- Key cap that carries a fingertip's push to a small switch behind a display panel.
- Datum: outer face of the panel; mm.
- Panel 2 thick, with a round hole of 7.8.
- Switch stem on the hole's axis: 3.5 diameter, plastic, its end 1 below the datum. It travels 0.3 at 3.5 N and returns by itself.
- The cap must stay on the stem without glue and must not come out through the panel.
- It goes on from the front of the switch, before the panel is fitted over it.
- Space behind the panel: 11 clear to the switch's body.
- Indoor, -5 to 45 °C, flame-retardant.
- Two per unit, 10,000 a year.

The switch already supplies the stop and the return, so the cap only has to guide and hold. It is one moulding in PC-ABS V0, parted at the brim.

The cap is 7 mm in diameter, with 0.4 mm a side in the hole, and stands 1 mm above the panel. Pressed by 0.3 mm it is still 0.7 proud.

A 9 mm brim behind the panel is wider than the hole and keeps the cap in. At rest it lies 0.6 mm behind the sheet, so it does not rub or preload the switch.

The seat for the stem is 3.1 mm deep. Six crush ribs inside it leave 3.4 mm for the 3.5 mm stem. The ribs deform a little and grip, and absorb the scatter of both mouldings.

The part in OpenSCAD (millimetres):

```openscad
// Button. z = 0 is at the end of the switch's stem, 1 below the panel's outer face, and z points out of the panel.

$fn = 96;

WALL = 1.5;
PLATE = 2;
PROUD = 1;
KEY_D = 7;
BRIM_Z = PROUD - PLATE - 0.6;
STEM_D = 3.5;
FILLET_R = 0.8;

draft = 1;
slope = tan(draft);
key_r = KEY_D / 2;
brim_r = key_r + 1;  // the brim keeps it behind the panel

eps = 0.01;

module button() {
    // centre of the fillet around the top face
    fillet_z = PLATE - FILLET_R;
    fillet_x = key_r - (fillet_z - BRIM_Z) * slope - FILLET_R / cos(draft);
    steps = 24;

    rotate_extrude()
        polygon(concat(
            [
                [0, BRIM_Z - WALL],
                [brim_r - WALL * slope, BRIM_Z - WALL],
                [brim_r, BRIM_Z],
                [key_r, BRIM_Z]
            ],
            [
                for (i = [0 : steps])
                    let (a = draft + (90 - draft) * i / steps)
                    [fillet_x + FILLET_R * cos(a), fillet_z + FILLET_R * sin(a)]
            ],
            [[0, PLATE]]
        ));
}

// six crush ribs grip the stem
module ribs() {
    for (i = [0 : 5])
        rotate(i * 60)
            translate([(STEM_D - 0.1) / 2 + 0.5, 0])
                circle(r = 0.5);
}

module socket() {
    translate([0, 0, BRIM_Z - WALL - eps])
        linear_extrude(height = WALL - BRIM_Z + eps)
            difference() {
                circle(r = STEM_D / 2 + 0.2);
                ribs();
            }
}

difference() {
    button();
    socket();
}
```
